We need one half of the housing that carries the idler pulley of an outdoor belt axis. Datum: the pulley's axis and the split plane; x points to the end plate, y outward from the split, z up.

- Bearing 37 mm across and 9 wide, from y = 14 to 23. It pushes toward the end plate with 1,100 N at rest and 1,500 N at worst.
- Pulley flanges 42 mm across, reaching y = 13.6. Belt strands leave toward +x, 18.1 to 20.8 mm above and below the axis.
- End plate at x = 28: an M3 screw at y 20, z 21, coming through from the far side; an M4 screw out of the plate at y 20, z -20; 4 mm dowels at y 18, z ±5.5. Its own screw recesses start at y = 25.5 and must stay reachable.
- Other half: 5 mm dowels at (x, z) = (21.2, -13.2) and (-21.2, 13.2); M4 screws at (21.2, 13.2) and (-21.2, -13.2).

Rain gets in with the belt. We build 200 a year.

The half has to hold a bearing square to the split, clear a running belt and let water out. At 200 a year a casting tool does not pay, so it is milled from 6061-T6 block and anodised.

The block is 54 x 50 x 25 mm; 25 mm keeps it off the end plate's screw recesses. The pulley room has a radius of 21.7 mm, which leaves 0.7 mm round the flanges and 0.9 mm over the belt's back. Two strand slots run out to the end plate and flare over the last 3 mm, so that a new belt's end finds its way in.

The bearing seat ends 0.2 mm beyond the bearing, as end play. A 32 mm relief behind it clears the inner ring and leaves the outside closed by 1.2 mm. On the seat, 1,500 N over 37 x 8.3 mm is under 5 MPa.

A weep slot at the bottom of the split drains the room. The 5 mm dowel holes go right through, so those pins can be driven out.

CAD program (CadQuery, mm):

```python
"""Idler housing front."""

import math
import cadquery as cq

PITCH = {2.5: 0.45, 3: 0.5, 4: 0.7, 5: 0.8, 6: 1}
CORE = {2.5: 2.05, 3: 2.5, 4: 3.3, 5: 4.2, 6: 5}
CLEAR = {2.5: 2.9, 3: 3.4, 4: 4.5, 5: 5.5, 6: 7}  # M6 is coarse
CBORE = {3: 6.5, 4: 7.5, 5: 9, 6: 11}
SINK = {3: 3.3, 4: 4.4, 5: 6, 6: 6.5}
LEAD_IN = 0.4
PEG_DEPTH = 7
CASE_IN, CASE_OUT, CASE_HALF, CASE_EDGE, CASE_SEAM = 28, 26, 25, 2, 0.3
ROOM_R, ROOM_Y, STRAND_R = 21.7, 14.3, 17.2
MOUTH_L, MOUTH_FLARE = 3, 0.8  # lead-in for the belt's end
CASE_PIN_R, CASE_PIN_ANGLE, CASE_PIN_D = 25, 32, 5
CASE_SCREW_Y, UPPER_SCREW_Z = 20, 21
LOWER_SCREW_Z, CASE_PEG_Y, CASE_PEG_Z = -20, 18, 5.5
WEEP_W, WEEP_DEPTH = 5, 2  # lets rain out
PILOT_D = 32  # here the relief behind the bearing; in the drive housing, the shaft's opening
MAIN_D = 37
MAIN_W = 9
MAIN_Y = 14
END_PLAY = 0.2
RELIEF_DEPTH = 0.6  # clears the inner ring
HUB_Y = MAIN_Y + MAIN_W
PEG_D = 4
BOTH = (-1, 1)


def case_diagonal(slope):
    a = math.radians(CASE_PIN_ANGLE)
    return [(s * CASE_PIN_R * math.cos(a), s * slope * CASE_PIN_R * math.sin(a)) for s in BOTH]


CROSS_THREAD, CASE_THREAD = 11, 10


def reamed(body, plane, points, d, depth=None):
    """A fitting hole with a lead-in."""
    return body.copyWorkplane(plane).pushPoints(points).cskHole(d, d + 2 * LEAD_IN, 90, depth)


def tapped(body, plane, points, size, depth):
    """The thread, and the tap drill three pitches deeper."""
    return (
        body.copyWorkplane(plane)
        .pushPoints(points)
        .cboreHole(CORE[size], size, depth, depth + 3 * PITCH[size])
    )


def counterbored(body, plane, points, size):
    return body.copyWorkplane(plane).pushPoints(points).cboreHole(CLEAR[size], CBORE[size], SINK[size])


seam = cq.Workplane("XZ")
inner_end = cq.Workplane("YZ", origin=(CASE_IN, 0, 0))
outer_end = cq.Workplane("ZY", origin=(-CASE_OUT, 0, 0))

half = (
    cq.Workplane("XY", origin=(-CASE_OUT, 0, 0))
    .box(CASE_IN + CASE_OUT, CASE_HALF, 2 * CASE_HALF, centered=(False, False, True))
    .edges(">Y and >Z")
    .chamfer(CASE_EDGE)
    .faces("<Y")
    .edges()
    .chamfer(CASE_SEAM)
)

# room for the pulley and both strands
strand_x = math.sqrt(ROOM_R**2 - STRAND_R**2)
room = (
    cq.Workplane("XZ")
    .moveTo(0, ROOM_R)
    .lineTo(CASE_IN - MOUTH_L, ROOM_R)
    .lineTo(CASE_IN, ROOM_R + MOUTH_FLARE)
    .lineTo(CASE_IN, STRAND_R - MOUTH_FLARE)
    .lineTo(CASE_IN - MOUTH_L, STRAND_R)
    .lineTo(strand_x, STRAND_R)
    .threePointArc((ROOM_R, 0), (strand_x, -STRAND_R))
    .lineTo(CASE_IN - MOUTH_L, -STRAND_R)
    .lineTo(CASE_IN, -STRAND_R + MOUTH_FLARE)
    .lineTo(CASE_IN, -ROOM_R - MOUTH_FLARE)
    .lineTo(CASE_IN - MOUTH_L, -ROOM_R)
    .lineTo(0, -ROOM_R)
    .threePointArc((-ROOM_R, 0), (0, ROOM_R))
    .close()
    .extrude(-ROOM_Y)
)
weep = cq.Workplane("XY", origin=(0, 0, -ROOM_R)).box(WEEP_W, 2 * WEEP_DEPTH, 2 * (CASE_HALF - ROOM_R))

# bearing seat, with its lead-in and relief
seat_end = HUB_Y + END_PLAY
seat = (
    cq.Workplane("XY")
    .polyline([
        (0, ROOM_Y),
        (MAIN_D / 2 + LEAD_IN, ROOM_Y),
        (MAIN_D / 2, ROOM_Y + LEAD_IN),
        (MAIN_D / 2, seat_end),
        (PILOT_D / 2, seat_end),
        (PILOT_D / 2, seat_end + RELIEF_DEPTH),
        (0, seat_end + RELIEF_DEPTH),
    ])
    .close()
    .revolve(360, (0, 0, 0), (0, 1, 0))
)
half = half.cut(room).cut(weep).cut(seat)

# the dowels take one diagonal, the cross screws the other
half = reamed(half, seam, case_diagonal(-1), CASE_PIN_D)
half = tapped(half, seam, case_diagonal(1), 4, CROSS_THREAD)

half = counterbored(half, outer_end, [(UPPER_SCREW_Z, CASE_SCREW_Y)], 3)
half = tapped(half, inner_end, [(CASE_SCREW_Y, LOWER_SCREW_Z)], 4, CASE_THREAD)
half = reamed(half, inner_end, [(CASE_PEG_Y, s * CASE_PEG_Z) for s in BOTH], PEG_D, PEG_DEPTH)

result = half
```
